The steering gear and its servo need a common mount between two lower frame rails, whose facing sides are 150 mm apart. Take the middle of the rack's axis as datum, which runs from rail to rail. The gear housing's underside, 48 mm lengthwise by 60 mm across, lies 37 mm below it, with M6 threads at ±16 and ±22 mm; the rails span 31 to 61 mm below it. The pinion's axis runs lengthwise, 19.25 mm above datum. The servo's face, 60 mm square, stands 76 mm behind datum, with a 40 mm spigot and four M5 threads on a 52 mm circle, one toward each corner. Its 1.9 kg overhangs backward by 184 mm. The coupling accepts 0.5 mm of offset. The rack pushes sideways with up to 2.2 kN, the servo reacts with 28 N m, and bumps double all weights. The frame is welded steel, used outdoors. 150 a year.

Housing and servo must stay in line within 0.5 mm, so one folded piece carries both. It is S235, which welds to the rails, laser-cut from 4 mm sheet and bent once with a 4 mm inside radius.

The floor is 150 mm wide and meets each rail along 78 mm, which gives the welds their length against the rack's push. Toward the bend it narrows to 72 mm, enough for the servo's face.

The upright has a 40.2 mm hole that centres the spigot. The 5.5 mm screw holes leave the centring to it. Beside that hole only 32 mm of width is left. The servo's weight, doubled, makes 2 × 19 N × 0.092 m = 3.5 N m there, or about 41 MPa on 32 × 4 mm. The housing is screwed from below through four 6.6 mm holes.

The part in CadQuery (millimetres):

```python
"""Steering bed. About the rack's axis; its upright carries the servo."""

import cadquery as cq

TUBE = 30
RAIL_Y = 90
MODULE = 1.5
PINION_TEETH = 17
RACK_PITCH_LINE = 6.5
PINION_R = MODULE * PINION_TEETH / 2
PINION_UP = RACK_PITCH_LINE + PINION_R
HOUSING_Z = (-37, 40)
HOUSING_FOOT = (16, 22)
BED_T, SERVO_FACE, SERVO_PCD = 4, 76, 52

TIE_HALF = RAIL_Y - TUBE / 2

floor = cq.Workplane("XY", origin=(0, 0, HOUSING_Z[0] - BED_T))
x, top = SERVO_FACE - 2 * BED_T, PINION_UP + 31

bed = floor.polyline(
    [(-32, -TIE_HALF), (x - 22, -TIE_HALF), (x, -36), (x, 36), (x - 22, TIE_HALF), (-32, TIE_HALF)]
).close().extrude(BED_T)

# the upright and its bend, seen from the side
upright = (
    cq.Workplane("XZ")
    .moveTo(x - BED_T, HOUSING_Z[0] - BED_T)
    .lineTo(x, HOUSING_Z[0] - BED_T)
    .tangentArcPoint((2 * BED_T, 2 * BED_T), relative=True)
    .lineTo(SERVO_FACE, top)
    .lineTo(SERVO_FACE - BED_T, top)
    .lineTo(SERVO_FACE - BED_T, HOUSING_Z[0] + BED_T)
    .tangentArcPoint((-BED_T, -BED_T), relative=True)
    .lineTo(x - BED_T, HOUSING_Z[0])
    .close()
    .extrude(36, both=True)
    .edges("|X and >Z")
    .fillet(10)
)

servo = cq.Workplane("YZ", origin=(SERVO_FACE, 0, PINION_UP))
result = (
    bed.union(upright)
    .copyWorkplane(floor)
    .rarray(2 * HOUSING_FOOT[0], 2 * HOUSING_FOOT[1], 2, 2)
    .circle(6.6 / 2)
    .cutBlind(BED_T)
    .copyWorkplane(servo)
    .circle(40.2 / 2)  # takes the reducer's spigot of 40
    .cutBlind(-BED_T)
    .copyWorkplane(servo)
    .polarArray(SERVO_PCD / 2, 45, 360, 4)
    .circle(5.5 / 2)
    .cutBlind(-BED_T)
)
```
